A robot's battery sits on a tray that slides in sideways over the floor plate, out of the user's sight, and this part must lead it home. The tray is 236 mm long and 83.8 mm wide, with lower side corners rounded to 3.9 mm; it enters from −x and must stop centred on the origin, within half a millimetre, so that two M4 screws at x = ±108 find it through 5.5 mm holes in the floor. The floor offers M4 threads at (±100, ±49.3), and the robot's side panels stand at x = ±150. The loaded tray weighs about 2 kg and is pushed in by hand. Two hundred robots a year use one each.

Guiding two sides and stopping one end takes a flat fork, so I laser-cut it in one piece from 4.76 mm 6061 plate. Separate rails and a stop would each need setting.

The thickness matters. The tray's corners are round up to 3.9 mm, so a plate thinner than that would touch only the curve and the tray could climb it. At 4.76 mm the fork also meets the flat of the wall.

The gap is 0.4 mm on each side and 0.4 mm at the closed end. That lets the tray slide and still keeps its threads inside the 5.5 mm floor holes. Over the first 24 mm the mouth opens by 9 mm on each side, so the tray can be entered by feel.

Behind the flare the arms are 14 mm wide, like the closed end, which leaves 2.5 mm of metal beside each 9 mm countersink. Four M4 countersunk screws hold the fork down. It is tumbled and anodised, so hands meet no sharp edge.

CAD program (CadQuery, mm):

```python
"""Tray guide. A fork with a flared mouth; its closed end stops the tray over its screw holes."""

import cadquery as cq

SIDES = (1, -1)
CLEAR = {3: 3.4, 4: 4.5, 5: 5.5}
SINK = {3: 6.8, 4: 9}  # ISO 10642 countersinks


def grid(x, y, wide, long):
    """The four corners of a hole pattern."""
    return [(x + i * wide / 2, y + j * long / 2) for i in SIDES for j in SIDES]


THIN = 1.9
THICK = 4.76
BATTERY = (190, 78, 65)
TRAY_L = 236
TRAY_PLAY = 1
TRAY_HALF = BATTERY[1] / 2 + TRAY_PLAY + THIN
GUIDE_W, GUIDE_PLAY, GUIDE_FLARE = 14, 0.4, (24, 9)
GUIDE_HALF = TRAY_HALF + GUIDE_PLAY
GUIDE_SCREWS = grid(0, 0, 200, 2 * GUIDE_HALF + GUIDE_W)

end, mouth, outside = TRAY_L / 2 + GUIDE_PLAY, -TRAY_L / 2 - GUIDE_FLARE[0], GUIDE_HALF + GUIDE_W
half = [(end + GUIDE_W, outside), (mouth, outside), (mouth, GUIDE_HALF + GUIDE_FLARE[1]), (-TRAY_L / 2, GUIDE_HALF), (end, GUIDE_HALF)]
guide = (
    cq.Workplane("XY")
    .polyline(half + [(x, -y) for x, y in reversed(half)])
    .close()
    .extrude(THICK)
    .edges("|Z")
    .filter(lambda e: abs(e.Center().y) > GUIDE_HALF + 1)
    .fillet(1.5)
    .faces(">Z")
    .workplane(origin=(0, 0, THICK))
    .pushPoints(GUIDE_SCREWS)
    .cskHole(CLEAR[4], SINK[4], 90)
)

result = guide
```
